Please design the energy absorber for the end stop of a robot's vertical axis. A steel block slides in a level trough, 61 mm wide and 52 mm high, under a plate. The trough's upright corners are rounded to 10.5 mm, so its end walls are flat over 40 mm of their width. A 42 mm wide slot along the plate's middle, for the block's post, ends 28 mm from the trough's end wall. If the robot overruns, it drives the block towards the trough's iron end wall, and your part is caught between them.

At first contact the block's face is 65 mm from the wall. You may let the part up to 4 mm into that face, centred in the trough's width and height, in a recess of any shape. From first contact the block can move 49 mm before it jams.

Within that travel the part must absorb 4.6 kJ, once, with little rebound; it is then replaced. It may wait for years in a dusty welding shop. Each robot has two, one for each direction: 1,600 a year.

Taking 4.6 kJ within 49 mm needs a mean force of at least 94 kN. I aim for 100 kN over 46 mm, which leaves 3 mm. Rubber or a spring would throw the arm back; a soft steel tube that folds keeps the energy.

The tube is S235, 40 mm across with a 3 mm wall. Its section is π × 37 × 3 = 349 mm², so 100 kN means 287 MPa, between the steel's yield and its tensile strength. At 69 mm it is only 1.7 diameters long, so it should fold in rings rather than buckle sideways.

Four millimetres sit in the block, glued into a round recess 40.2 mm across, so that the tube can't work loose as the block slides. Of the 65 mm outside, 46 fold and 19 remain for the packed rings.

It is sawn from annealed precision tube, deburred and blackened. The folding force must be proved in a real trough: folding can take less force than plain squashing, and the rings have only 6 mm to grow above and below and must not catch in the plate's slot.

The model, in FreeCAD:

```python
"""Crush tube. It stands on z = 0, the end that sits in the block; in the robot it lies level along the trough."""

import FreeCAD as App
import Part
from FreeCAD import Vector

CRUSH_D = 40
CRUSH_WALL = 3
CRUSH_L = 69

d = CRUSH_D
bore = CRUSH_D - 2 * CRUSH_WALL
length = CRUSH_L

piece = Part.makeCylinder(d / 2, length).cut(Part.makeCylinder(bore / 2, length))

result = piece
Part.show(result)
```
